Pressed a little, this piece lets a prosthetic hand turn in its wrist; pressed fully, it lets the hand out; released, it locks both ways against 3 N m. Measured from the wrist's axis, the hand's steel insert is 21.94 mm in diameter, with a groove 4.2 mm high and 18.6 mm in diameter, and twelve notches there, 2.5 mm wide, reach in to a radius of 7.4 mm. The piece slides 4 mm in a pocket 28.4 mm wide that runs from 18 mm on the button's side to 18.5 mm on the other, with a 20.4 mm opening through the 51 mm ring; two springs, 3.6 mm thick and 11 mm long as fitted, and a rubber block 6 mm long and 5 mm wide bear on a wall at 21.5 mm, the springs 6.5 mm either side of the middle; 50 a year, handled by sweaty hands.

Turning, releasing and locking all come from one flat plate with a keyhole. It is 304 stainless for sweat, laser-cut from thicker sheet, faced to 4 mm for the 4.2 mm groove, then milled in the keyhole.

The narrow end, 9.45 mm in radius, lies in the groove. The wide end, 11.35 mm in radius and 4 mm away, clears the insert when the button is fully in.

One tooth, 2.3 mm wide, reaches in to 7.6 mm. A press of 2.1 mm draws it out to 9.7 mm, clear of the groove's 9.3 mm. Reliefs beside it keep its flanks straight, so torque can't ramp it out. At 3 N m it carries 3000 / 8.9 = 337 N, which bends its root, 1.1 mm away and 2.6 mm wide there, with about 82 MPa.

The button is 20 mm wide and stands 5 mm out of the ring, 1 mm more than its stroke. Slots opposite seat the springs and the rubber block, which the wall meets after 2.1 mm.

CAD program (FreeCAD, mm):

```python
"""Wrist latch."""

import FreeCAD as App
import Part
from FreeCAD import Vector

FAR = 15  # longer than any slot or tooth here
RING_D = 51
NOTCH_W = 2.5
NOTCH_R = 7.4
LATCH_EYE_R, LATCH_OPEN_R, TOOTH_ROOT_R, TOOTH_CORNER = 9.45, 11.35, 1.05, 0.9
LATCH_T, LATCH_W, LATCH_PLAY, LATCH_STROKE = 4, 28, 0.1, 4
LATCH_TURN = 2.1  # a press of 6 N frees the turn and brings the buffer to the ring; to free the hand, at 3.4, takes over 20 N
LATCH_FRONT, LATCH_BACK, LATCH_CORNER = 18, 14.5, 2.5
BUTTON_W, BUTTON_OUT = 20, 5
LATCH_SEAT, RING_SEAT, LATCH_SPRING_Z, LATCH_NOTCH_W = 10.5, 21.5, 6.5, 4
BUFFER_L = 6
BUFFER_W = 5
BUFFER_SEAT = RING_SEAT - LATCH_TURN - BUFFER_L
POCKET_CORNER, POCKET_PLAY = 1.6, 0.2


def block(x, y, length, width):
    """A box as thick as the latch, from x on, centred on y."""
    return Part.makeBox(length, width, LATCH_T, Vector(x, y - width / 2, 0))


def upright_edges(shape):
    return [e for e in shape.Edges if e.BoundBox.ZLength > LATCH_T / 2]


def latch_outline():
    plate = block(-LATCH_FRONT, 0, LATCH_BACK + LATCH_FRONT, LATCH_W)
    plate = plate.makeFillet(POCKET_CORNER + 0.2, upright_edges(plate))

    button = Part.makeCylinder(RING_D / 2, LATCH_T, Vector(-BUTTON_OUT, 0, 0))
    button = button.common(block(-RING_D, 0, RING_D, BUTTON_W))
    corners = [e for e in upright_edges(button) if e.CenterOfMass.x < -LATCH_FRONT - 1 and abs(e.CenterOfMass.y) > 1]
    button = button.makeFillet(LATCH_CORNER, corners)

    outline = plate.fuse(button).removeSplitter()
    for y in (LATCH_SPRING_Z, -LATCH_SPRING_Z):
        outline = outline.cut(block(LATCH_SEAT, y, FAR, LATCH_NOTCH_W))
    return outline.cut(block(BUFFER_SEAT, 0, FAR, BUFFER_W + LATCH_PLAY))


def tooth_relief(y):
    """A slot from the middle of the eye, with a round end."""
    r = TOOTH_ROOT_R
    end = Part.Arc(Vector(LATCH_EYE_R, y - r, 0), Vector(LATCH_EYE_R + r, y, 0), Vector(LATCH_EYE_R, y + r, 0))
    sides = Part.makePolygon([
        Vector(LATCH_EYE_R, y + r, 0),
        Vector(0, y + r, 0),
        Vector(0, y - r, 0),
        Vector(LATCH_EYE_R, y - r, 0),
    ])
    return Part.Face(Part.Wire([end.toShape()] + sides.Edges)).extrude(Vector(0, 0, LATCH_T))


def latch_window():
    """A keyhole: the wide end lets the insert out; the narrow end lies in its groove, with a tooth in a notch.
    A relief on each side keeps the tooth's flanks straight to the top of the notch, so that torque can't ramp it out."""
    tooth = NOTCH_W - 2 * LATCH_PLAY
    relief_y = tooth / 2 + TOOTH_ROOT_R
    window = Part.makeCylinder(LATCH_EYE_R, LATCH_T).multiFuse([
        Part.makeCylinder(LATCH_OPEN_R, LATCH_T, Vector(-LATCH_STROKE, 0, 0)),
        tooth_relief(relief_y),
        tooth_relief(-relief_y),
    ]).removeSplitter()
    tooth_block = block(NOTCH_R + POCKET_PLAY, 0, FAR, tooth)
    tooth_block = tooth_block.makeFillet(TOOTH_CORNER, upright_edges(tooth_block))
    return window.cut(tooth_block)


latch = latch_outline().cut(latch_window()).removeSplitter()

result = latch
Part.show(result)
```
